The owner opens this cover at every battery change, by hand, outdoors. It closes the nose of a foam glider and runs back over the front of the wing. With y aft from the nose and z up from the floor, it rests on a ledge through these points (y, half width, z): 20, 4, 64; 30, 12.5, 62; 85, 23, 55.5; 120, 24.5, 58.5; 160, 22.5, 70; 194, 15.5, 88; 234, 8.5, 104; 264, 2.5, 110.3.

Two nylon plates, 1.4 mm thick, are there to hold it. Each has a hole 3.3 mm across and 4.3 mm along y. Their top faces lie at y 31, z 55 and y 239, z 98. Under each edge of the cover, at y 109, the ledge has a notch for a fingernail, 3 mm long and 1.5 mm deep.

Inside, keep clear of a pull tab up to z 67 at y 55 and of leads up to z 70 at y 115. Outside, stay under z 120. Air lifts it with about 2 N. Each fastening should let go at 8 to 15 N. 30,000 a year.

A fastening used at every flight should have no loose parts, so the clips are moulded into the cover. ABS suits both a 1 mm shell and a prong that flexes often.

Each clip is a fork with two prongs, 3 mm wide and 0.95 mm thick, that flex over 7.8 mm. Passing the hole bends each by 0.45 mm: 3 x 0.95 x 0.45 / (2 x 7.8²) = 1% strain, which ABS bears many times. The barbs hold by ramps that lean 58 degrees from the pull instead of square hooks, so a firm pull frees them without a tool. I expect about 10 N for each clip, to be measured; the air's 2 N is far below that.

The crown arches well over tab and leads, and the ends taper into the hull and wing. A raised pad at y 196, about 9 x 5.5 mm where it leaves the roof and 1.4 mm high, steadies the finger but cannot lift the cover: its sides slope outward to the foot, with nothing to pull under. The cover is lifted by its edges. The ledge's 3 mm notches take only the corner of a nail, so each edge has a notch of its own at y 109, 14 mm long and 1.5 mm high. Its top follows the rim, which rises 1.6 mm over that length; a level one would leave only 0.6 mm at the rear. The forks hang from the roof, and slides passing under the rim form their prongs.

The model, in build123d:

```python
"""Canopy."""

import math
from bisect import bisect
from functools import cache
from itertools import accumulate
from build123d import *

CREASE = 2  # degrees that the sides lean in from the widest line, where the moulds part
CANOPY = [(20, 4, 64, 66.5, 0), (23, 8, 63.5, 68, 0), (30, 12.5, 62, 70.5, 10), (49, 18, 59, 76, 25), (85, 23, 55.5, 84.5, 38), (120, 24.5, 58.5, 92, 42),
          (160, 22.5, 70, 99, 42), (194, 15.5, 88, 102.5, 30), (212, 10.5, 99.5, 104.3, 5), (234, 8.5, 104, 107, 0), (250, 7, 106.7, 109.5, 0),
          (260, 5, 109, 111.7, 0), (264, 2.5, 110.3, 112.7, 0)]
WALL = 1
CLIP_PLATE, CLIP_HOLE = (8, 12, 1.4), (3.3, 4.3)
CLIP_W, CLIP_TIP, CLIP_FLEX, CLIP_RAMP = 3, 2.8, 6.2, 58  # the barbs' ramps lean so many degrees from the pull
CANOPY_PRONGS = (2.3, 0.5)
CANOPY_CLIPS = [(31, 55), (239, 98)]  # y, top of the plate
GRIP_Y = 196  # the raised pad that steadies the finger
NAIL_NOTCH = (109, 14, 1.5)  # y, length and height of the notch in each edge, by which a fingernail lifts the cover


def tan(degrees):
    return math.tan(math.radians(degrees))


def between(rows, at):
    """The row at that place, on curves through the given rows that never overshoot them."""
    rates = [[(v - u) / (b[0] - a[0]) for u, v in zip(a, b)] for a, b in zip(rows, rows[1:])]
    slopes = [rates[0], *([2 * p * q / (p + q) if p * q > 0 else 0 for p, q in zip(a, b)] for a, b in zip(rates, rates[1:])), rates[-1]]
    k = min(max(bisect([r[0] for r in rows], at) - 1, 0), len(rows) - 2)
    h = rows[k + 1][0] - rows[k][0]
    t = (at - rows[k][0]) / h
    return [(1 + 2 * t) * (1 - t) ** 2 * a + t * (1 - t) ** 2 * h * p + t * t * (3 - 2 * t) * b + t * t * (t - 1) * h * q
            for a, b, p, q in zip(rows[k], rows[k + 1], slopes[k], slopes[k + 1])]


def stations(rows, count, start=None, end=None):
    """Rows at steps that close up where the outline turns fast."""
    start, end = rows[0][0] if start is None else start, rows[-1][0] if end is None else end
    fine = [between(rows, start + (end - start) * k / 300) for k in range(301)]
    run = [0, *accumulate(math.hypot(b[0] - a[0], 1.5 * max(abs(v - u) for u, v in zip(a[1:4], b[1:4]))) for a, b in zip(fine, fine[1:]))]
    spots = [(min(bisect(run, s := run[-1] * k / (count - 1)) - 1, 299), s) for k in range(count)]
    return [between(rows, fine[i][0] + (end - start) / 300 * (s - run[i]) / (run[i + 1] - run[i])) for i, s in spots]


def arch(y, half, base, high, power):
    """Half a body section at y: from its widest line at z = base, up or down by high."""
    lean = min(tan(CREASE) * abs(high), 0.3 * half)
    turns = [k * math.pi / 400 for k in range(401)]
    rise = [abs(math.sin(t)) ** (2 / power) if 0 < k < 400 else 0 for k, t in enumerate(turns)]
    fine = [Vector((half - lean * r) * math.copysign(abs(math.cos(t)) ** (2 / power), math.cos(t)), y, base + high * r) for t, r in zip(turns, rise)]
    run = [0, *accumulate(math.hypot((b.X - a.X) / half, (b.Z - a.Z) / high) for a, b in zip(fine, fine[1:]))]
    spots = [(bisect(run, s := run[-1] * k / 12) - 1, s) for k in range(1, 12)]
    points = [fine[0], *(fine[i] + (fine[i + 1] - fine[i]) * ((s - run[i]) / (run[i + 1] - run[i])) for i, s in spots), fine[-1]]
    return Edge.make_spline(points, [Vector(-lean, 0, way * high) * (run[-1] / 12) for way in (1, -1)], parameters=list(range(13)), scale=False)


def inward(rows, row, column, wall):
    """How far a column moves, so that the wall is as thick where the outline slopes."""
    return wall * math.hypot(1, between(rows, row[0] + 0.5)[column] - between(rows, row[0] - 0.5)[column])


def hood(rows, count, start=None, end=None, wall=0):
    """A cover along y through rows of y, half width, rim, crown, fullness; with wall, the room inside it, which reaches past the rim."""
    sections = []
    for row in stations(rows, count, start, end):
        y, half, rim, crown, power = row
        half, rim, crown = half - inward(rows, row, 1, wall), rim - 0.5 * bool(wall), crown - inward(rows, row, 3, wall)
        sections.append(Wire([arch(y, half, rim, crown - rim, power), Edge.make_line((-half, y, rim), (half, y, rim))]))
    return Solid.make_loft(sections)


@cache
def canopy_skin(wall=0):
    rows = [(*row[:4], 1.9) for row in CANOPY]
    return hood(rows, 24, CANOPY[1][0] + 1, CANOPY[10][0], wall) if wall else hood(rows, 32)


def fork(height, slot, barb, lean=0):
    """A two-pronged clip along -z, or leaning about x, on an upright stem; z = 0 is the top of the clip plate. Its barbs hold by a ramp, which lets go at a firm pull."""
    neck, under = CLIP_HOLE[1] / 2 - 0.05, -CLIP_PLATE[2] - 0.02
    crest = under - barb / tan(CLIP_RAMP)
    side = [(neck, CLIP_FLEX), (neck, under), (neck + barb, crest), (neck + barb, crest - 0.3), (neck - 0.5, under - CLIP_TIP)]
    with BuildPart() as clip:
        with BuildSketch(Plane.YZ.rotated((lean, 0, 0))):
            Polygon(*side[::-1], *((-y, z) for y, z in side), align=None)
            with Locations((0, CLIP_FLEX - 0.1)):
                RectangleRounded(slot, 3 * CLIP_FLEX, 0.6, align=(Align.CENTER, Align.MAX), mode=Mode.SUBTRACT)
        extrude(amount=CLIP_W / 2, both=True)
        foot = CLIP_FLEX - (neck + barb) * tan(lean)
        with BuildSketch(Plane.XY.offset(foot)):
            Rectangle(CLIP_W, 2 * (neck + barb + CLIP_TIP * tan(lean)))
        extrude(amount=height - foot, taper=-0.6)
    return clip.part


with BuildPart() as canopy:
    add(canopy_skin())
    add(canopy_skin(WALL), mode=Mode.SUBTRACT)
    for y, z in CANOPY_CLIPS:
        rim, crown = between(CANOPY, y)[2:4]
        under_wall = Pos(0, 0, -WALL / 2) * canopy_skin() + Pos(0, y, z - 5) * Solid.make_cylinder(4, rim + 6 - z)
        add(Pos(0, y, z) * fork(crown + 3 - z, *CANOPY_PRONGS) & under_wall)
    with BuildSketch(Plane.XY.offset(between(CANOPY, GRIP_Y)[3] - 0.9)):
        with Locations((0, GRIP_Y)):
            Ellipse(3, 5.5)
    with BuildSketch(Plane.XY.offset(between(CANOPY, GRIP_Y)[3] + 1.4)):
        with Locations((0, GRIP_Y + 2)):
            Ellipse(2, 2)
    loft()
    y, length, height = NAIL_NOTCH
    with BuildSketch(Plane.YZ) as notch:  # it follows the rim, and its ends lean for draft
        Polygon(*((y + way * (length / 2 - rise * tan(3.5)), between(CANOPY, y + way * length / 2)[2] + rise)
                  for way, rise in ((-1, -1), (1, -1), (1, height), (-1, height))), align=None)
        fillet(notch.vertices().sort_by(Axis.Y)[-2:], 0.5)
    extrude(amount=30, both=True, mode=Mode.SUBTRACT)

result = canopy.part
```
